Between a quadcopter's rotor shaft and its propeller hub sits this small coupling, which must pass 10 mN m, or 39 when a blade is blocked, and come off without loading the bearings when a gear is changed. Heights are in mm above the motor's axis: the upper bearing and the pod's top end at 9.5, with a bearing inner ring 3 across; the knurled shaft tip, 1.8 across, reaches from 9.6 to 13.2; the hub rests at 11.6 and has a hexagonal socket, 4 across flats, up to 17.4, where a cap lies on it. A 1.4 x 5 tapping screw, its head seated at 18.7, holds cap and hub down, the rotor needs 0.1 of end play, and 400,000 couplings are made each year.

The torque goes through shapes and a press fit, so the screw only has to clamp. I mould the piece in acetal, which takes a press fit on a knurl without cracking easily. Two core pins meet inside it.

The bore is 1.74 mm for 0.06 mm of grip, and 0.4 mm deeper than the shaft goes in. The depth is therefore set by a 0.1 mm feeler over the bearing, and not by the bottom of the hole. The foot is 3 mm across and can touch only the bearing's inner ring.

A 5.6 mm collar carries the hub. Its underside stands 0.6 mm above the pod, so a thin fork fits beneath it. The 1.1 mm screw hole runs through to the bore, and a pin pushed down it drives the shaft out against the fork.

The hexagon ends at 17.2 mm, 0.2 mm below the hub's top, so the screw clamps the hub and not the adapter.

The part in CadQuery (millimetres):

```python
"""Hub adapter. It comes off with a fork under its collar and a pin through its screw hole, which loads no bearing."""

from math import cos, pi, radians, tan
import cadquery as cq

SMALL_PILOT = 1.1
LEAD_IN = 0.3
POD_TOP = 9.5
TIP_D = 1.8
SHAFT_TOP = 13.2
KNURL_GRIP = 0.06
END_PLAY, TIP_ROOM = 0.1, 0.4  # the adapter is pressed on until a feeler of the end play just drags under it; its bore is deeper than the shaft goes in
BLADE_Z = 16
HUB_GAP = 2.8
HUB_TOP = BLADE_Z + HUB_GAP / 2
HEX_AF, COLLAR_D, COLLAR_TOP, HEX_TOP = 4, 5.6, 11.6, HUB_TOP - 0.2  # hub adapter; its hexagon ends short, so that the screw clamps the hub


def slope(angle):
    return tan(radians(angle))


bottom = POD_TOP + END_PLAY
collar_bottom = POD_TOP + 0.6
hex_height = HEX_TOP - COLLAR_TOP
top_flats = HEX_AF - 0.1
base_flats = top_flats + 2 * hex_height * slope(0.5)

hexagon = (
    cq.Workplane("XY", origin=(0, 0, COLLAR_TOP))
    .polygon(6, base_flats / cos(pi / 6))
    .workplane(offset=hex_height)
    .polygon(6, top_flats / cos(pi / 6))
    .loft(ruled=True)
)

adapter = (
    cq.Workplane("XY", origin=(0, 0, bottom))
    .circle(3 / 2)
    .extrude(collar_bottom - bottom)
    .faces(">Z")
    .workplane()
    .circle(COLLAR_D / 2)
    .extrude(COLLAR_TOP - collar_bottom)
    .union(hexagon)
)

# screw hole from the top, shaft bore with its lead-in from below
adapter = adapter.faces(">Z").workplane().hole(SMALL_PILOT)
adapter = adapter.faces("<Z").workplane().hole(TIP_D - KNURL_GRIP, SHAFT_TOP + TIP_ROOM - bottom)
adapter = adapter.faces("<Z").edges(cq.selectors.RadiusNthSelector(0)).chamfer(LEAD_IN)

result = adapter
```
